This housing turns on a robot's elbow reducer and holds the wrist's gears. Datum: elbow axis; x along the forearm, y up, z toward the reducer; mm.

- Reducer: face z 40, spigot 110, twelve M12 on 156 in four groups, two 12 mm spring pins.
- Elbow motor: seat z −3, pilot 114.3, four M12 on 200.
- Gear axis: along x at y 260. Pinions sweep radius 108.
- Motor plate: face x 156, spigot 222, eight M8, dowel 8.
- Forearm: face x 262, spigot 130, twelve M8 on 164, dowel 6.
- Bearing 75 x 16 from x 227; lip seal 62 ahead of it.
- Stop buffers, radius 100 to 140, z 42 to 84, are struck at 25°, their middles 28.5° to either side.
- Valve bracket: y 390, M6 at x 176 and 226, z ±24.
- Mastering: a 6 mm pin passes right through at x −58.5, y −101.3, into the block that carries the buffers.
- Reducer's grease: a way with an M10x1 plug, from the boss's rear at y 14.5, z 24 into its middle bore.
- Peak torque 3,800 N m. Each kilogram costs the shoulder 9 N m.
- Grease-tight; 300 a year.

Weight counts here, so the housing is A356 in T6, not iron. Sand casting round one core gives the closed gear room with an affordable pattern.

The reducer and motor seats lie back to back, 43 mm apart, on a round boss of 250 mm. The M12 screws go in from the motor side, with their washers sunk to leave 28 mm of metal under them, so the motor covers them. The neck from this boss flares into the gear room's corners and side walls, which spreads the elbow torque instead of ending it on a flat wall.

The gear room is about 224 across inside, 4 mm clear of the pinions all round. Toward the front there is less: the foremost pinion ends at x 215, 2.7 mm from the sloping wall, and its screw's head at x 224, 2.2 mm from the front wall, so the casting is set up for milling with that cast wall at x 226, and every milled face keeps its place. It is open at the rear for the gears. The front wall holds the bearing, with a circlip behind it, then the lip seal and the forearm's spigot, all on one axis.

The stop lug is cast on beside the reducer's face. Pads for grease plugs and the valve bracket are milled, and two tapped bosses are there for the user's own gear.

The model, in CadQuery:

```python
"""Elbow housing."""

import math
import cadquery as cq

ELBOW_OFFSET = 260
NIP = 0.02
LEAD_IN = 0.8
CLEARANCE = {3: 3.4, 4: 4.5, 5: 5.5, 6: 6.6, 8: 9, 10: 11, 12: 13.5, 16: 17.5, 20: 22}
WASHERS = {6: (6.4, 12, 1.6), 8: (8.4, 15, 1.6), 12: (13, 24, 2.5), 20: (21, 34, 3)}  # hardened, thread: bore, outside, thickness
DOWELS = {6: (16, 8), 8: (20, 11)}  # diameter: length, pressed length; a spigot centres each joint, the dowel only clocks it
SPRING_PIN = 12  # ISO 8752, heavy
CIRCLIPS = {75: (2.5, 78, 2.65)}  # DIN 472, bore: thickness, groove, its width
DRAFT, STOCK = 1.2, 3
PLUG_D, PLUG_SEAT, PLUG_TAP = 10, 18, 10  # DIN 908 and DIN 906, M10x1
GAUGE_D = 6


def polar(r, angle, centre=(0, 0)):
    return (centre[0] + r * math.cos(math.radians(angle)), centre[1] + r * math.sin(math.radians(angle)))


def ring(r, count, start=0.0, centre=(0, 0)):
    return [polar(r, start + 360 * k / count, centre) for k in range(count)]


def grid(xs, ys):
    return [(x, y) for x in xs for y in ys]


def flipped(points):
    return [(x, -y) for x, y in points]


BIG_MOTOR = dict(pilot=114.3, circle=200)
MOTOR_SPIGOT = 4


def motor_holes(motor, centre=(0, 0)):
    return ring(motor["circle"] / 2, 4, 45, centre)


J3_STOP = dict(inner=99.5, buffer=(40, 42, 85), lead=28.5, at=150, lug=25, tail=152, gauge=(117, 0))
ZERO_BEND = -90  # the mastering pose
J3_GAUGE = polar(J3_STOP["gauge"][0], J3_STOP["at"] + J3_STOP["gauge"][1] - ZERO_BEND)
J3_PILOT = 200
J3_FACE = 95
J3_SPIGOT = 110
J3_CARRIER_SCREWS = [polar(78, quarter + a) for quarter in range(0, 360, 90) for a in (-22, 0, 22)]
J3_CARRIER_PINS = ring(78, 2, 45)
CARRIER_PIN_DEEP = 14
ARM_J3_FACE = 135
ELBOW_FACE, ELBOW_R, J3_MOTOR_SEAT, ELBOW_GRIP, LUG_H = ARM_J3_FACE - J3_FACE, 125, -3, 28, 43
PLATE_X = 136
PLATE_T = 20
GEARBOX_X, GEARBOX_FRONT, GEARBOX_BORE, GEARBOX_WALL_X = PLATE_X + PLATE_T, 262, 222, 226
PLATE_SCREWS = [(sx * a, sy * b) for a, b in ((114, 84), (84, 114)) for sx in (-1, 1) for sy in (-1, 1)]
PLATE_DOWEL = (100, 100)
VALVE_PAD_H, VALVE_SCREWS = 130, grid((176, 226), (-24, 24))
ELBOW_PLUG, ELBOW_PLUG_Z, ELBOW_DRAIN_Z = (206, 186), 112, -128
J3_INLET = (cq.Plane((-119, 14.5, 24), (0, 0, 1), (-1, 0, 0)), 90)  # place and length of the grease way
ELBOW_BOSSES, ELBOW_BOSS_Z = grid((238,), (268, 298)), 111  # tapped for the user's gear
FOREARM_SPIGOT = 130
FOREARM_SCREWS, FOREARM_DOWEL = ring(82, 12, 15), (0, 82)
OUTER_BEARING_X, BEARING_BOSS_X = GEARBOX_WALL_X + 1, GEARBOX_WALL_X - 6


def drill(place, points, d, depth):
    """Holes from the plane of place, into its -z."""
    return cq.Workplane(place).pushPoints(points).circle(d / 2).extrude(-depth)


def bore(place, d, depth):
    """A fitting bore with its lead-in."""
    lead_in = cq.Solid.makeCone(d / 2 + LEAD_IN, d / 2, LEAD_IN, place.origin, place.zDir * -1)
    return drill(place, [(0, 0)], d, depth).union(cq.Workplane(obj=lead_in))


def face_off(place, d, high=30):
    """What stands above the plane of place, in a circle."""
    return cq.Workplane(place).circle(d / 2).extrude(high)


def dowel_hole(place, at, d):
    """The hole that a dowel is pressed into."""
    return drill(place, [at], d - NIP, DOWELS[d][1])


def outline(points, radius=0):
    """A polygon with rounded corners; a third number gives a corner its own radius."""
    sketch = cq.Sketch().polygon([p[:2] for p in [*points, points[0]]])
    for p in points:
        corner = cq.selectors.NearestToPointSelector((p[0], p[1], 0))
        sketch = sketch.reset().vertices(corner).fillet(p[2] if len(p) > 2 else radius)
    return sketch.reset()


def rectangle(x0, x1, y0, y1, radius):
    return outline([(x0, y0), (x1, y0), (x1, y1), (x0, y1)], radius)


def rotated(points, angle):
    return [polar(math.hypot(x, y), math.degrees(math.atan2(y, x)) + angle) for x, y in points]


def fanned(points, angle):
    """The points turned by the angle, and then their mirror image about x."""
    half = rotated(points, angle)
    return half + flipped(half)[::-1]


def lug_outline(stop):
    """Its flanks lie flat on the buffers as they touch."""
    flank = [(x, -stop["buffer"][2] / 2) for x in (stop["inner"] + 6, stop["tail"])]
    return outline(rotated(fanned(flank, stop["lead"]), stop["lug"]), 5)


def slab(sketch, z0, z1):
    """The sketch drawn from z0 to z1, narrowing by the draft."""
    return cq.Workplane("XY", origin=(0, 0, z0)).placeSketch(sketch).extrude(z1 - z0, taper=DRAFT)


def cone(r, z0, z1, centre=(0, 0), draft=DRAFT):
    """A cast boss of r at z0, narrowing toward z1."""
    tip = r - abs(z1 - z0) * math.tan(math.radians(draft))
    return cq.Workplane(obj=cq.Solid.makeCone(r, tip, abs(z1 - z0), cq.Vector(*centre, z0), cq.Vector(0, 0, z1 - z0)))


def section(x, y0, y1, z0, z1, n, mid, slope):
    """The outline across X at x: y0 to y1 wide at height mid, z0 to z1 high. n: 2 an ellipse, 3 full, 6 nearly square. Both halves lean in from mid by slope, the draft."""
    y, half, edges = (y0 + y1) / 2, (y1 - y0) / 2, []
    for high in (z1 - mid, z0 - mid):
        lean = min(slope * abs(high), 0.6 * half)
        turns = [k * math.pi / 400 for k in range(401)]
        rise = [abs(math.sin(t)) ** (2 / n) if 0 < k < 400 else 0 for k, t in enumerate(turns)]
        fine = [cq.Vector(x, y + (half - lean * r) * math.copysign(abs(math.cos(t)) ** (2 / n), math.cos(t)), mid + high * r) for t, r in zip(turns, rise)]
        run = [0]
        for a, b in zip(fine, fine[1:]):
            run.append(run[-1] + (b - a).Length)
        points, i = [fine[0]], 0
        for k in range(1, 12):
            s = run[-1] * k / 12
            while run[i + 1] <= s:
                i += 1
            points.append(fine[i] + (fine[i + 1] - fine[i]) * ((s - run[i]) / (run[i + 1] - run[i])))
        points.append(fine[-1])
        ways = [cq.Vector(0, -lean, way * high).normalized() * (run[-1] / 12) for way in (1, -1)]
        edges.append(cq.Edge.makeSpline(points, tangents=ways, parameters=list(range(13)), scale=False))
    return cq.Wire.assembleEdges(edges)


def even(rows):
    """Rows at even steps, on curves that pass through the given ones and never overshoot them: a loft through uneven sections bulges."""
    steps = [math.hypot(b[0] - a[0], max(abs(v - u) for u, v in zip(a[1:5], b[1:5]))) for a, b in zip(rows, rows[1:])]
    rates = [[(v - u) / h for u, v in zip(a, b)] for a, b, h in zip(rows, rows[1:], steps)]
    slopes = [rates[0], *([2 * p * q / (p + q) if p * q > 0 else 0 for p, q in zip(a, b)] for a, b in zip(rates, rates[1:])), rates[-1]]
    out, count = [], min(max(round(sum(steps) / 15), 20), 40)
    for i in range(count):
        s, k = i * sum(steps) / (count - 1), 0
        while k < len(steps) - 1 and s > steps[k]:
            s, k = s - steps[k], k + 1
        t, h = s / steps[k], steps[k]
        out.append([(1 + 2 * t) * (1 - t) ** 2 * a + t * (1 - t) ** 2 * h * p + t * t * (3 - 2 * t) * b + t * t * (t - 1) * h * q for a, b, p, q in zip(rows[k], rows[k + 1], slopes[k], slopes[k + 1])])
    return out


def body(rows, draft=1.5):
    """A smooth solid along X through rows (x, y0, y1, z0, z1, n, mid), cut square at its ends."""
    rows = even(rows)
    near = [(rows[max(k - 1, 0)], rows[min(k + 1, len(rows) - 1)]) for k in range(len(rows))]
    steep = [min(math.hypot(1, max(abs(b[1] - a[1]), abs(b[2] - a[2])) / (b[0] - a[0])), 4) for a, b in near]
    return cq.Workplane(obj=cq.Solid.makeLoft([section(*r, math.tan(math.radians(draft)) * s) for r, s in zip(rows, steep)]))


NECK = [(40, -98, 40), (208, 22, 80), (238, 100, 80), (244, 190, 5), (162, 190, 2), (162, 124, 12), (0, 118, 5)]
HAUNCH = [(56, 204, 160, -40, 30), (84, 222, 146, -54, 42), (108, 230, 142, -72, 60), (126, 232, 154, -96, 84), (140, 228, 158, -116, 104), (160, 214, 158, -124, 111), (184, 200, 162, -120, 108)]


def elbow_skin():
    """Parted on the plane z = 0."""
    o = ELBOW_OFFSET
    rows = [(GEARBOX_X - 7, o - 126, o + 126, -140, 126, 7, 0), (GEARBOX_X + 24, o - 125, o + 125, -137, 125, 6, 0), (GEARBOX_X + 54, o - 122, o + 122, -128, 122, 4, 0),
            (GEARBOX_X + 84, o - 107, o + 107, -109, 107, 2.4, 0), (GEARBOX_FRONT + 7, o - 97, o + 97, -96, 96, 2, 0)]
    x0, x1 = GEARBOX_X - 5.5, GEARBOX_FRONT + 5.5
    ends = cq.Workplane("XZ").polyline([(x0, 0), (x0 + 3, -150), (x1 - 3, -150), (x1, 0), (x1 - 3, 150), (x0 + 3, 150)]).close().extrude(-2 * o)
    web = outline([(128, 10), (196, 30), (232, 100), (238, 190), (164, 190), (164, 124), (128, 118)], 8)
    haunch = body([(y, -front, -rear, far, near, 3.2, 0) for y, front, rear, far, near in HAUNCH])
    valve_pad = rectangle(GEARBOX_X + 6, 244, o + 90, o + VALVE_PAD_H + STOCK + 1, 6)
    pocket = outline([(142, 30), (186, 44), (208, 84), (210, 120), (174, 120), (172, 76), (142, 76)], 10)
    skin = (
        body(rows, draft=DRAFT)
        .intersect(ends)  # draft on the end faces
        .union(cone(ELBOW_R, 0, ELBOW_FACE - 1))
        .union(cone(J3_PILOT / 2, 0, ELBOW_FACE + STOCK))
        .union(cone(ELBOW_R, 0, J3_MOTOR_SEAT - STOCK))
        .union(slab(outline(NECK), 0, ELBOW_FACE - 2).faces(">Z").edges().fillet(2))
        .union(slab(outline(NECK), 0, -2))
        .union(slab(web, 0, -50).faces("<Z").edges().fillet(6))
        .union(haunch.rotate((0, 0, 0), (0, 0, 1), 90))
        .union(slab(valve_pad, 0, -40))
        .union(slab(valve_pad, 0, 40))
        .union(cone(20, 70, ELBOW_PLUG_Z + STOCK, ELBOW_PLUG, 4))
        .union(cone(20, -70, ELBOW_DRAIN_Z - STOCK, ELBOW_PLUG, 4))
        .union(slab(lug_outline(J3_STOP), ELBOW_FACE - 10, ELBOW_FACE + LUG_H))
    )
    for at in ELBOW_BOSSES:
        skin = skin.union(cone(14, 80, ELBOW_BOSS_Z + STOCK, at, 4))
    return skin.cut(slab(pocket, -100, -2).faces(">Z").edges().fillet(4))


def elbow_room():
    """The core of the wrist gear room, with its prints."""
    r = GEARBOX_BORE / 2 - STOCK
    return (
        cq.Workplane("XY", origin=(0, ELBOW_OFFSET, 0))
        .polyline([(GEARBOX_X - 30, 0), (GEARBOX_X - 30, r), (GEARBOX_X + 5, r), (GEARBOX_X + 9, r + 4), (211, r + 4), (GEARBOX_WALL_X, r - 14), (GEARBOX_WALL_X + 1, 52),
                   (BEARING_BOSS_X - 2, 48), (BEARING_BOSS_X - 2, 28), (GEARBOX_FRONT + 40, 27), (GEARBOX_FRONT + 40, 0)])
        .close()
        .revolve(360, (0, 0), (1, 0))
    )


part = elbow_skin().cut(elbow_room())

near = cq.Plane((0, 0, ELBOW_FACE), (1, 0, 0), (0, 0, 1))
far = cq.Plane((0, 0, J3_MOTOR_SEAT), (1, 0, 0), (0, 0, -1))
inlet, inlet_length = J3_INLET
part = (
    part.cut(face_off(near, J3_PILOT + 2, 10))
    .cut(bore(near, J3_SPIGOT, 7))
    .cut(drill(near, J3_CARRIER_PINS, SPRING_PIN, CARRIER_PIN_DEEP))
    .cut(drill(near, [J3_GAUGE], GAUGE_D, 50))
    .cut(face_off(inlet, PLUG_SEAT, 8))
    .cut(drill(inlet, [(0, 0)], PLUG_D, PLUG_TAP))
    .cut(drill(inlet, [(0, 0)], PLUG_D - 1, inlet_length))
    .cut(face_off(far, 2 * ELBOW_R + 2, 10))
    .cut(bore(far, BIG_MOTOR["pilot"], MOTOR_SPIGOT + 2))
    .cut(drill(far, [(0, 0)], 70, 50))
    .cut(drill(far, motor_holes(BIG_MOTOR), 12, 30))
    .cut(drill(far, J3_CARRIER_SCREWS, WASHERS[12][1] + 1, ELBOW_FACE - J3_MOTOR_SEAT - ELBOW_GRIP))
    .cut(drill(far, J3_CARRIER_SCREWS, CLEARANCE[12], 50))
)

rear = cq.Plane((GEARBOX_X, ELBOW_OFFSET, 0), (0, 0, -1), (-1, 0, 0))
front = cq.Plane((GEARBOX_FRONT, ELBOW_OFFSET, 0), (0, 0, -1), (1, 0, 0))
boss = cq.Plane((BEARING_BOSS_X, ELBOW_OFFSET, 0), (0, 0, -1), (-1, 0, 0))
clip_t, clip_groove, clip_width = CIRCLIPS[75]
groove = cq.Plane((OUTER_BEARING_X - clip_t + (clip_t - clip_width) / 2, ELBOW_OFFSET, 0), (0, 0, -1), (1, 0, 0))
part = (
    part.cut(cq.Workplane(rear).center(0, -20).rect(300, 296).extrude(10))
    .cut(bore(rear, GEARBOX_BORE, 12))
    .cut(drill(rear, PLATE_SCREWS, 8, 20))
    .cut(dowel_hole(rear, *flipped([PLATE_DOWEL]), 8))
    .cut(face_off(boss, 104, 5))
    .cut(bore(boss, 75 - NIP, OUTER_BEARING_X + 16 - BEARING_BOSS_X))  # bearing 6009
    .cut(face_off(groove, clip_groove, clip_width))
    .cut(face_off(front, 210, 10))
    .cut(bore(front, FOREARM_SPIGOT, 6))
    .cut(drill(front, [(0, 0)], 62, 40))  # lip seal
    .cut(drill(front, FOREARM_SCREWS, 8, 22))
    .cut(dowel_hole(front, FOREARM_DOWEL, 6))
)

boss_top = cq.Plane((0, 0, ELBOW_BOSS_Z), (1, 0, 0), (0, 0, 1))
pad = cq.Plane((0, ELBOW_OFFSET + VALVE_PAD_H, 0), (1, 0, 0), (0, 1, 0))
plug = cq.Plane((*ELBOW_PLUG, ELBOW_PLUG_Z), (1, 0, 0), (0, 0, 1))
drain = cq.Plane((*ELBOW_PLUG, ELBOW_DRAIN_Z), (1, 0, 0), (0, 0, -1))
part = (
    part.cut(cq.Workplane(boss_top).pushPoints(ELBOW_BOSSES).circle(26 / 2).extrude(10))
    .cut(drill(boss_top, ELBOW_BOSSES, 8, 15))
    .cut(cq.Workplane(pad).center(205, 0).rect(110, 100).extrude(10))
    .cut(drill(pad, VALVE_SCREWS, 6, 14))
    .cut(face_off(plug, 38, 20))
    .cut(drill(plug, [(0, 0)], PLUG_D, 36))
    .cut(face_off(drain, 38, 20))
    .cut(drill(drain, [(0, 0)], PLUG_D, 52))
)

result = part
```
